Each of a sack gripper's two jaws swings on a shaft; design it. Distances are from the shaft's middle.

- Ball bearings, 25 × 52 × 15, lie between 190 and 205 mm on both sides.
- Outside them, beyond 6 mm spacers, sit the jaw's arms, 42 mm wide and centred at 232 mm, with 25 mm bores.
- A lever with a 28 mm bore and a 58 mm long hub, centred at 91 mm on one side, turns the shaft. It has to slide on from an end, over a bearing's seat.
- An M8 screw and washer retain each arm.

Lever and arms are keyed, 8 mm wide, all in line. An air cylinder pushes the lever with up to 3 kN, 68 mm from the axis and 110 mm from the middle. Yearly quantity: 600.

The order of assembly sets the diameters: each fit must pass over the one outside it. I turn the shaft from C45, grind the seats and mill the keyways.

The middle is 27.97 mm, so the lever slides on. Only the two bearing seats are 25.012 mm, a light press. Outside them the shaft drops to 24.97 mm, so the arms slide on, and the bearings reach their seats without force. It ends at 253 mm, level with the arms' outer faces, with an M8 thread 16 mm deep in each end.

By themselves, the 27.97 mm shoulders are too low to locate the inner rings. Less the 0.4 mm chamfer, their flat ends at 27.2 mm across; the rings' corners are 1 mm or more, so their flat starts at 27 mm at best, and they need a shoulder of about 31 mm. So both shoulders lie at 187 mm, with the 25.012 mm seats starting there, and a loose steel ring 3 mm thick, 25.1 mm inside and 31 mm outside, goes between each shoulder and its bearing. Its bore is only deburred, so that it rests on the shoulder over about 1 mm all round. The rings slide on after the lever.

The cylinder bends the shaft between its bearings with 3,000 × 87.5 × 307.5 / 395 = 204 N m, or 95 MPa at 28 mm before the keyway's effect.

The keyways are 4 mm deep, 56 mm long for the lever and 36 mm for each arm.

The part in CadQuery (millimetres):

```python
"""Jaw shaft."""

import math
import cadquery as cq


def tan(angle):
    return math.tan(math.radians(angle))


SLIP = 0.03
JOURNAL = 0.012
PITCH = {3: 0.5, 4: 0.7, 5: 0.8, 6: 1, 8: 1.25, 10: 1.5, 12: 1.75, 16: 2, 18: 1, 20: 2.5}  # M18 is a fine thread
JAW_BEARING = (25, 52, 15)
GRIPPER_PLATE = (410, 340)
END_X = GRIPPER_PLATE[0] / 2
JAW_SHAFT = 25
JAW_KEY = (8, 7)
KEYWAY_DEPTH = 4
JAW_RING = (25.1, 31, 3)  # bore, outside and thickness of the loose ring between a shoulder and its bearing, which needs a higher one
LEVER_BORE, JAW_SHOULDER, JAW_EDGE = 28, END_X - JAW_BEARING[2] - JAW_RING[2], 0.4  # the lever passes over a bearing's seat, and slides on the shaft's thicker middle
JAW_ARM_X = 232
JAW_ARM = 42
JAW_HALF = JAW_ARM_X + JAW_ARM / 2
LEVER_X = 110
LEVER_HUB = (52, 58)
BLADE = 19.7
LEVER_HUB_X = LEVER_X + (BLADE - LEVER_HUB[1]) / 2
ARM_KEY_X, ARM_KEY, LEVER_KEY = JAW_ARM_X - 1, 36, 56


def blind_thread(d, depth):
    """A blind tapped hole below z = 0, with the tap drill's run-out and point."""
    core, bottom = (d - PITCH[d]) / 2, -depth - 3 * PITCH[d]
    outline = [(0, 0), (d / 2, 0), (d / 2, -depth), (core, -depth), (core, bottom), (0, bottom - core * tan(31))]
    return cq.Workplane("XZ").polyline(outline).close().revolve(360, (0, 0, 0), (0, 1, 0))


def jaw_keys():
    """The middle, length and shaft size of each key along a jaw shaft."""
    return [(ARM_KEY_X, ARM_KEY, JAW_SHAFT), (-ARM_KEY_X, ARM_KEY, JAW_SHAFT), (LEVER_HUB_X, LEVER_KEY, LEVER_BORE)]


def jaw_shaft_steps():
    """Diameter and end of the lever's, a bearing's and an arm's seat, outward from a jaw shaft's middle."""
    return [(LEVER_BORE - SLIP, JAW_SHOULDER), (JAW_SHAFT + JOURNAL, END_X), (JAW_SHAFT - SLIP, JAW_HALF)]


(middle, shoulder), (journal, step), (end, tip) = jaw_shaft_steps()
shaft = (
    cq.Workplane("XY").cylinder(2 * shoulder, middle / 2).edges("%CIRCLE").chamfer(JAW_EDGE)
    .union(cq.Workplane("XY").cylinder(2 * step, journal / 2))
    .union(cq.Workplane("XY").cylinder(2 * tip, end / 2).edges("%CIRCLE").chamfer(JAW_EDGE))
)

thread = blind_thread(8, 16).translate((0, 0, tip))
shaft = shaft.cut(thread).cut(thread.mirror("XY"))

for z, length, d in jaw_keys():
    # keyways to DIN 6885
    keyway = cq.Workplane("YZ", origin=(d / 2 - KEYWAY_DEPTH, 0, z)).slot2D(length, JAW_KEY[0], 90).extrude(5)
    shaft = shaft.cut(keyway)

result = shaft
```
